When a robot's turning axis overruns, a soft steel pin under the turning part strikes this fixed block. The pin bends at 54 kN if it is struck 24 mm below the turning part, and the block must survive to be used again. It stands in an iron deck 148 mm from the axis, in a pocket whose floor is 38 mm below the deck's top. Two M8 screws come up through 8 mm of iron, 20 mm apart on the radius. The turning part's face passes 42 mm above the deck, and the pin's end passes 4 mm above it. The pin carries a 40 mm sleeve, and first contact should come at about 167° either way from the opposite side. The place is sheltered; 400 blocks are needed a year.

The blow comes sideways at the top edge, so the block works as a short cantilever out of its pocket. It is 56 mm high and stands 18 mm above the deck. That overlaps the pin by 14 mm and leaves 24 mm to the turning face, the lever on which the pin bends.

The section is 40 mm along the radius and 26 mm across. With its 8 mm corner radii the stress at the deck is about 54,000 × 18/3,980 = 245 MPa, which bright C45 bar bears elastically. The width also sets the angle: (13 + 20)/148 rad is 13° short of half a turn, so contact comes at 167°.

The block is milled from flat bar. The 8 mm corners suit a pocket cut with an end mill. Two M8 threads, 18 mm deep, open downward, so nothing stands on the struck end.

The part in CadQuery (millimetres):

```python
"""Stop block, where it stands in the robot: the turning axis is x = y = 0 and z counts up from the floor, with the pocket's floor at 60 and the deck's top at 98."""

import cadquery as cq

PITCH = 1.25
TAP_DRILL = 6.8

STOP_AT = 148
STOP_LONG = 40
STOP_WIDE = 26
STOP_Z = (60, 116)
STOP_SCREWS = [(STOP_AT - 10, 0), (STOP_AT + 10, 0)]
STOP_CORNER = 8
SCREW_D = 8
SCREW_DEPTH = 18

# M8 tapped hole, upwards from z = 0: thread, drilled hole and drill point
drill_depth = SCREW_DEPTH + 2 * PITCH
screw_hole = (
    cq.Workplane("XZ")
    .polyline([
        (0, -0.5),
        (SCREW_D / 2, -0.5),
        (SCREW_D / 2, SCREW_DEPTH),
        (TAP_DRILL / 2, SCREW_DEPTH),
        (TAP_DRILL / 2, drill_depth),
        (0, drill_depth + 0.3 * TAP_DRILL),
    ])
    .close()
    .revolve(360, (0, 0, 0), (0, 1, 0))
)

block = (
    cq.Workplane("XY", origin=(STOP_AT, 0, STOP_Z[0]))
    .rect(STOP_LONG, STOP_WIDE)
    .extrude(STOP_Z[1] - STOP_Z[0])
    .edges("|Z")
    .fillet(STOP_CORNER)
)
for x, y in STOP_SCREWS:
    block = block.cut(screw_hole.translate((x, y, STOP_Z[0])))

result = block
```
